- Carries an electronics box on the top rail of a field robot's side frame.
- Datum: the centreline of the rail's top face; x outward, z up from that face. The rail is 40 mm wide, with a slot for M6 nuts along the centreline.
- The box is 200 mm long along the rail, 80 mm high and 55 mm deep. Its back lower edge lies at x 9, z 7, and its back leans inward by 19 degrees.
- The back has four M4 threads, 184 mm apart along and 64 mm in height, the lower pair 8 mm up.
- Cable plugs 26 mm across leave the box's floor, 24 mm in front of its back.
- The box weighs about 0.5 kg with its plugs; bumps of 5 g make 25 N.
- All screws must be reachable with the box in place. Outdoors, 50 a year.

A leaning back on a flat foot, with ribs and tool access, would take several bent or milled parts. Printed in PA12 it is one, and 25 N asks little of it.

The foot is 6 mm thick and ends at x 9, so the plugs hang free in front. Inward it runs to x -42, where a 3 mm rib at each end rises to the top of the 4 mm back. Two ears reach past the box, with M6 holes 111 mm each side of the middle, so a key comes straight down on the screws.

The box's own screws go in from behind, square to the leaning back. For the lower pair that line dips through the foot, so the foot has a 13 mm wide slot beside each rib to let the key through.

A window of 150 x 46 mm lightens the back between the four screws. The M6 screws get washers and only 2 N m, because the plastic creeps.

The model, in FreeCAD:

```python
"""Tilted box bracket."""

import math
import FreeCAD as App
import Part
from FreeCAD import Vector

X = Vector(1, 0, 0)
Y = Vector(0, 1, 0)
Z = Vector(0, 0, 1)
BOTH = (-1, 1)


def sin(angle):
    return math.sin(math.radians(angle))


def cos(angle):
    return math.cos(math.radians(angle))


def turn(point, angle):
    return (point[0] * cos(angle) - point[1] * sin(angle), point[0] * sin(angle) + point[1] * cos(angle))


def grid(a, b):
    return [(i * a / 2, j * b / 2) for i in BOTH for j in BOTH]


def span(size, middle=0):
    return (middle - size / 2, middle + size / 2)


CLEAR = {3: 3.4, 4: 4.5, 5: 5.5, 6: 6.6, 8: 9, 10: 11}
PLATE = 6
SHEET = 4
JUNCTION = (55, 200, 80)
JUNCTION_POSTS = [(y, z + JUNCTION[2] / 2) for y, z in grid(184, 64)]
MOUNTS = {"Tilted box bracket": ((9, 7), 19, -42)}  # the box's back bottom edge, its lean, the foot's inner edge
MOUNT_EAR = 111


def block(x, y, z, r=0, along=Z):
    """A box between the given limits, its edges along one axis rounded."""
    box = Part.makeBox(abs(x[1] - x[0]), abs(y[1] - y[0]), abs(z[1] - z[0]), Vector(min(x), min(y), min(z)))
    if r:
        edges = [e for e in box.Edges if abs(e.tangentAt(e.FirstParameter).dot(along)) > 0.99]
        box = box.makeFillet(r, edges)
    return box


def rod(d, starts, way, length):
    return [Part.makeCylinder(d / 2, length, Vector(*p), way) for p in starts]


def outline(*corners):
    """A face through the corners, given as x and z."""
    points = [Vector(x, 0, z) for x, z in corners]
    return Part.Face(Part.makePolygon(points + points[:1]))


def slab(face, limits):
    return face.translated(Y * limits[0]).extrude(Y * (limits[1] - limits[0]))


def at_x(points, x):
    return [(x, y, z) for y, z in points]


def box_place(name):
    (x, z), lean, _ = MOUNTS[name]
    return App.Placement(Vector(x, 0, z), App.Rotation(Y, -lean))


def box_bracket(name):
    """Stands on a rail's top slot, with a rib at each end behind the box."""
    (x, z), lean, heel = MOUNTS[name]
    wide = JUNCTION[1]
    top, back = [(x + a, z + b) for a, b in (turn((-d, JUNCTION[2] - 2), lean) for d in (0, SHEET))]

    foot = block((heel, x), span(wide), (0, PLATE))
    ribs = []
    for k in BOTH:
        foot = foot.cut(block((heel, -6), (k * (wide / 2 - 16), k * (wide / 2 - 3)), (0, PLATE)))
        rib = outline((heel, 0), (x, 0), (x, z), top, back, (heel, PLATE))
        ribs.append(slab(rib, sorted((k * (wide / 2 - 3), k * wide / 2))))
    ears = block((-9, x), span(2 * MOUNT_EAR + 18), (0, PLATE), r=3)
    wall = slab(outline((x - SHEET, 0), (x, 0), (x, z), top, back, (x - SHEET * cos(lean), z - SHEET * sin(lean))), span(wide))
    bracket = foot.multiFuse(ribs + [ears, wall]).removeSplitter()

    for hole in rod(CLEAR[6], [(0, k * MOUNT_EAR, 0) for k in BOTH], Z, PLATE):
        bracket = bracket.cut(hole)

    cuts = [block((0, -SHEET - 1), span(wide - 50), (18, JUNCTION[2] - 16), r=8, along=X)]
    cuts += rod(CLEAR[4], at_x(JUNCTION_POSTS, 0), -X, SHEET + 1)
    cuts += rod(9, at_x(JUNCTION_POSTS, -SHEET), -X, 40)
    place = box_place(name).toMatrix()
    for cut in cuts:
        bracket = bracket.cut(cut.transformed(place))
    return bracket.removeSplitter()


result = box_bracket("Tilted box bracket")
Part.show(result)
```
